One ring has to seal an air cylinder's piston in both directions. The hard-anodised bore is 50 mm, the piston 49.4, and the groove is 42 at its root and 3.2 wide. Pressure comes from either side, normally up to 1 MPa, with short peaks that may reach 2.5. The piston travels at up to 1 m/s in grease, yet has to start moving with as little as 0.05 MPa behind it, which is only 98 N. The ring is stretched over the piston at assembly. Annual quantity: 20,000.

Low friction decides the shape. The ring is 50.6 across when free, so the bore squeezes it by only 0.3 mm at the radius, and only the crown of a round bead touches. Between the bead and a flat foot the section narrows to 1.8, so that it flexes instead of pressing hard.

The foot is 2.8 wide in a groove of 3.2, which lets air in beside the ring to help it seal. The section is symmetrical, so one ring serves both directions and can't be fitted backwards.

Nitrile rubber suits grease and stretches over the piston. The ring is compression-moulded, and the mould parts beside the crown, where flash can't spoil the sealing band. Starting at 0.05 MPa remains to be tested.

The part in FreeCAD (millimetres):

```python
"""Piston seal. A flat foot, a waist that flexes and a round bead that seals both ways."""

import FreeCAD as App
import Part
from FreeCAD import Vector

BORE = 50
SEAL_GROOVE_D = 42
PISTON_SEAL_D, PISTON_SEAL = BORE + 0.6, 2.8  # lightly squeezed, so that the rod starts at 0.05 MPa
PISTON_SEAL_FOOT, PISTON_SEAL_WAIST = 1, 1.8

root, half = SEAL_GROOVE_D / 2, PISTON_SEAL / 2
bead = PISTON_SEAL_D / 2 - half
waist = (root + PISTON_SEAL_FOOT + bead) / 2

outline = Part.makePolygon([
    Vector(bead, 0, half),
    Vector(waist, 0, PISTON_SEAL_WAIST / 2),
    Vector(root + PISTON_SEAL_FOOT, 0, half),
    Vector(root, 0, half),
    Vector(root, 0, -half),
    Vector(root + PISTON_SEAL_FOOT, 0, -half),
    Vector(waist, 0, -PISTON_SEAL_WAIST / 2),
    Vector(bead, 0, -half),
])
arc = Part.Arc(Vector(bead, 0, -half), Vector(PISTON_SEAL_D / 2, 0, 0), Vector(bead, 0, half)).toShape()
profile = Part.Face(Part.Wire(outline.Edges + [arc]))
seal = profile.revolve(Vector(0, 0, 0), Vector(0, 0, 1), 360)

result = seal
Part.show(result)
```
